- Closes the gear case on the left wheel's swing arm of a robot vacuum, and supports the outer ends of its shafts.
- Coordinates: x forward and z up from the floor under the axle; depth outward from the case's back.
- The case's rim lies at depth 10.9. Its outline is a belt round circles of radius 24.9 at (0, 40), 16.6 at (34.8, 29.3), 9 at (54, 30) and 14 at (52.7, 58.8).
- Bosses for 2.2 mm screws: (20, 63), (58, 43), (16.5, 19.5).
- Turning acetal journals, 8 mm: (0, 40) and (34.8, 29.3). The first loads the lid with 58 N when someone leans on the robot, at 80 rpm.
- Loose 3 mm gear pins at (26.0, 44.6) and (39.7, 55.3) end at depth 12.7. Gear faces stand at 10.3.
- A 4 mm peg on the case at (50, 78) takes 74 N at depth 14.5 and needs support.
- 200,000 a year, in dust and hair.

A flat plate 1.8 mm thick follows the case's rim. It is moulded in PA6-GF30, which is stiff enough to keep the shaft centres under load.

The journals run directly in 8.2 mm holes. Pads on the inside stand 0.4 mm proud, which makes each bearing 2.2 mm long and leaves the gears 0.2 mm of end play. The axle's worst pressure is 58 N / (8 x 2.2 mm) = 3.3 MPa at 80 rpm, so no second ball bearing is needed.

The pins are loose, so their holes are blind: each ends under a cap that stands 1 mm above the plate.

An ear reaches up from the outline to the peg, with a 4.25 mm hole. The peg's load then acts only about 2.7 mm beyond its support, which gives some 30 MPa in the peg there.

CAD program (CadQuery, mm):

```python
"""Left gear lid. Here x is forward and y is up from the floor under the axle; depth runs along -z."""

from math import acos, atan2, cos, degrees, dist, radians, sin
import cadquery as cq

THIN = 1.8
SMALL_CLEAR = 2.4
TYRE_D = 80
AXLE = (0, TYRE_D / 2)
PIVOT = (54, 30)
STAGES = [(0.5, 12, 42), (0.6, 12, 46), (0.8, 12, 54)]  # module, pinion, wheel: 60.4 to 1
CLIMB_TEETH = 32
CASE_DEPTH = 10.9
GEAR_PIN, PIN_FOOT, PIN_SEAT = (3, 12), 0.7, 3.05  # the pins lie captive in blind seats
CASE_SCREWS = [(20, 63), (58, 43), (16.5, 19.5)]
PEG = (50, 78)
PEG_D = 4


def polar(r, angle, centre=(0, 0)):
    return (centre[0] + r * cos(radians(angle)), centre[1] + r * sin(radians(angle)))


def bearing_to(a, b):
    return degrees(atan2(b[1] - a[1], b[0] - a[0]))


def centres(module, pinion, wheel):
    return module * (pinion + wheel) / 2


SECOND = polar(centres(*STAGES[2]), 10, AXLE)
FIRST = polar(centres(*STAGES[1]), 38, SECOND)
WHEEL_MOTOR = polar(centres(*STAGES[0]), 15, FIRST)
CLIMBER = polar(centres(*STAGES[2][:2], CLIMB_TEETH), -60, SECOND)


def belt(*circles):
    """The outline of a belt round circles (x, y, r), listed anticlockwise."""
    following = circles[1:] + circles[:1]
    ways = [bearing_to(a, b) - degrees(acos((a[2] - b[2]) / dist(a[:2], b[:2]))) for a, b in zip(circles, following)]
    first = circles[0]
    outline = cq.Workplane("XY", origin=(0, 0, -CASE_DEPTH)).moveTo(*polar(first[2], ways[-1], first))
    for c, after, start, end in zip(circles, following, ways[-1:] + ways, ways):
        middle = start + (end - start) % 360 / 2
        outline = outline.threePointArc(polar(c[2], middle, c), polar(c[2], end, c))
        outline = outline.lineTo(*polar(after[2], end, after))
    return outline.close()


def slot(a, b, width):
    return belt((*a, width / 2), (*b, width / 2))


def case_outline():
    return belt((*AXLE, 24.9), (*CLIMBER, 16.6), (*PIVOT, 9), (*WHEEL_MOTOR, 14))


peg_ear = slot((PEG[0] + 1, PEG[1] - 6), PEG, 8).extrude(-THIN)

result = (
    case_outline().extrude(-THIN)
    .union(peg_ear)
    .pushPoints([AXLE, CLIMBER]).circle(12 / 2).extrude(0.4)
    .pushPoints([FIRST, SECOND]).circle(6 / 2).extrude(0.4)
    .pushPoints([FIRST, SECOND]).circle(6 / 2).extrude(-(THIN + 1))
    .pushPoints([AXLE, CLIMBER]).circle(8.2 / 2).cutThruAll()
    .pushPoints([FIRST, SECOND]).circle(PIN_SEAT / 2)
    .cutBlind(-(PIN_FOOT + GEAR_PIN[1] + 0.05 - CASE_DEPTH), both=True)
    .pushPoints(CASE_SCREWS).circle(SMALL_CLEAR / 2).cutThruAll()
    .pushPoints([PEG]).circle((PEG_D + 0.25) / 2).cutThruAll()  # the ear props the peg where it meets its stops
)
```
